The rod seal of a small hydraulic cylinder must be held in its seat, and dirt must be kept off the rod. One part should do both. Heights count from the seal's back face.

The surrounding gland has a flat step at height 0, from 18.5 to 20.4 mm in diameter, a 0.25 mm chamfer from there down to the seal's 18 mm seat, and an M20 × 1 thread from 1.5 to 5, where it ends. The polished rod is 9.98 mm. The polyurethane seal is 18 mm across and has 1 mm free below it; 270 bar pushes it against your part. A rubber snap-in wiper has a body 14.1 mm across and 2.5 high, then a 12 mm neck 1 mm high, and its lip stands above that. The rod's nut comes down to height 8.

It has to come out for a change of seals. 4,000 a year.

The seal pushes with 27 MPa × π × (9² - 5²) = 4.8 kN, so a threaded ring holds it; a snapped-in one could be blown out. It is turned from 7075-T6, 5 mm high. The chamfer on its lower edge tightens on the one at the seat's mouth, 0.25 mm down, so the seal keeps free room and isn't crushed.

The bore is 10.2 mm, which leaves 0.11 mm a side round the rod. That is too narrow for the seal to creep into.

Above a 1.5 mm web, a 14 mm groove takes the wiper's body. A 12.2 mm lip, 1 mm high, holds it in, and the rubber snaps past. The web overhangs by 1.9 mm under the seal's pressure: 27 × 1.9² / 2 is 49 N mm for each mm of rim, or 130 MPa in bending.

Below the thread the ring is 18.6 mm across, so it clears the end of the gland's thread and reaches that chamfer. Two slots in the top face, 2.5 mm wide and 1 deep, take a face spanner, as there is no outside to grip.

CAD program (build123d, mm):

```python
"""Seal retainer. The wiper snaps into its groove, behind a lip. Height 0, the seal's back face, is at z = 123."""

import math
from build123d import *

SIDES = (-1, 1)
KEY_SLOT_W, KEY_SLOT_H = 2.5, 1  # for the face spanner
BODY_R = 17.5
SEAL_TOP = 123
GLAND_TOP = 128
RETAINER_Z = SEAL_TOP + 1.5
RETAINER_THREAD = 20
WIPER_H = 2.5
WIPER_LIP = 1
SPANNER_R = 9.3
WIPER_Z = GLAND_TOP - WIPER_LIP - WIPER_H
RETAINER = [(5.1, SEAL_TOP), (9.3, SEAL_TOP, 0.3), (9.3, RETAINER_Z - 0.7), (RETAINER_THREAD / 2, RETAINER_Z), (RETAINER_THREAD / 2, GLAND_TOP, 0.4), (6.1, GLAND_TOP, 0.3),
            (6.1, WIPER_Z + WIPER_H), (7, WIPER_Z + WIPER_H), (7, WIPER_Z), (5.1, WIPER_Z)]


def corners(profile):
    """A turned piece's profile, anticlockwise: (radius, z), (radius, z, chamfer), or (radius, z, 0, R) at the end of an arc. Gives (radius, z, R)."""
    out = []
    for k, (r, z, *more) in enumerate(profile):
        if len(more) == 1:
            for r1, z1, *_ in (profile[k - 1], profile[(k + 1) % len(profile)]):
                share = more[0] / math.hypot(r1 - r, z1 - z)
                out.append((r + (r1 - r) * share, z + (z1 - z) * share, 0))
        else:
            out.append((r, z, more[1] if more else 0))
    return out


def half_section(profile):
    points, edges = corners(profile), []
    for (r0, z0, _), (r1, z1, radius) in zip(points[-1:] + points, points):
        a, b = Vector(r0, 0, z0), Vector(r1, 0, z1)
        if radius:
            bulge = radius - math.copysign(math.sqrt(radius ** 2 - (b - a).dot(b - a) / 4), radius)
            edges.append(Edge.make_three_point_arc(a, (a + b) / 2 + Vector(z1 - z0, 0, r0 - r1).normalized() * bulge, b))
        else:
            edges.append(Edge.make_line(a, b))
    return Face(Wire(edges))


with BuildPart() as retainer:
    revolve(half_section(RETAINER), Axis.Z)
    with BuildSketch(Plane.XY.offset(GLAND_TOP)):
        for s in SIDES:
            SlotCenterPoint((s * BODY_R, 0), (s * SPANNER_R, 0), KEY_SLOT_W)
    extrude(amount=-KEY_SLOT_H, mode=Mode.SUBTRACT)

result = retainer.part
```
